A fixed, painted mast 160 mm in diameter rises through a 162 mm hole in the plastic roof of an outdoor robot. Something has to close the gap against rain and dust. It is bonded to the underside of the collar round the hole; the collar's inner wall limits it to about 174 mm across. For service the roof is lifted straight up over the mast and lowered again, so the closure must let the mast slide through without tools. The temperature runs from -25 to 55 °C, in full weather. One is used in each of 200 robots a year.

The gap is only 1 mm all round, but the mast must still slide, so this is a flexible lip and not a clamped gasket. EPDM rubber stays soft in frost and stands up to ozone and weather. A flat ring cut from 0.5 mm sheet does the job without a moulding tool.

The hole is 158 mm, 2 mm smaller than the mast, so the lip is stretched lightly against the paint all round. It reaches 2 mm in from the roof's edge and is 0.5 mm thick, so it folds into the 1 mm gap with 0.5 mm to spare. A lip of 2 mm sheet, twice the gap, could not fold between roof and mast: it would be squeezed to half its thickness, and could jam or tear off its glue as the roof is lifted or lowered.

The outside is 170 mm. That leaves a band 4 mm wide under the collar for the glue, and stays inside the collar's wall. The lip keeps out rain and splashes; it is not meant to hold standing water.

CAD program (CadQuery, mm):

```python
"""Collar seal."""

import cadquery as cq

MAST_D = 160

# a lip round the mast, thin enough to fold into the 1 mm gap
result = (
    cq.Workplane("XY")
    .circle((MAST_D + 10) / 2)
    .circle((MAST_D - 2) / 2)
    .extrude(0.5)
)
```
